- Anchors the lower end of a servo's main gear pin in an aluminium deck, and carries the lowest gear on its upper end.
- Datum: top of the deck, which is 2 mm thick. A motor lies against its underside, so the deck may not be pierced.
- The pin is hard steel, 2.48 mm across, and must stay put when the gears are lifted off.
- Side load from the pin at stall: about 240 N.
- The gear's end face, with a root circle of 3.2 mm, must turn 0.2 above the deck, at about 4,400 rpm in grease.
- 1,500 a year.

Two jobs meet here: a firm seat for a hard pin and a running face for a steel gear. Phosphor bronze does both, and a short tube is quickly turned and reamed from bar.

It is 1.8 mm long. The lower 1.6 mm sits in the deck and leaves 0.4 mm of floor over the motor; the upper 0.2 mm stands proud and lifts the gear clear of the aluminium.

The outside is 4.03 mm for a 4 mm seat, so it presses in by 0.03 mm. It spreads the pin's push over 4 x 1.6 mm of deck, about 38 MPa, where the bare pin would give 60. The bore is 2.46 mm, 0.02 under the pin, which holds it when the gears come off. Pressing the bush into the deck closes the bore by 0.01 to 0.02 mm, so a sizing pin opens it to 2.46 again before the gear pin goes in.

Edges have 0.15 mm chamfers, small because the wall is only 0.78 mm.

CAD program (CadQuery, mm):

```python
"""Deck bush. z = 0 is its lower end, 1.6 mm below the top of the deck."""

import cadquery as cq

THIN_LEAD_IN = 0.15
CENTRE_BORE = 2.5
PIN_PLAY = 0.02
DECK_GRIP = 0.02
BUSH_D = 4
DECK_BUSH_H = 1.8
BUSH_GRIP = 0.03
DECK_BUSH_BORE = CENTRE_BORE - PIN_PLAY - DECK_GRIP
bore = DECK_BUSH_BORE
length = DECK_BUSH_H

result = (
    cq.Workplane("XY")
    .circle((BUSH_D + BUSH_GRIP) / 2)
    .circle(bore / 2)
    .extrude(length)
    .edges("%CIRCLE")
    .chamfer(THIN_LEAD_IN)
)
```
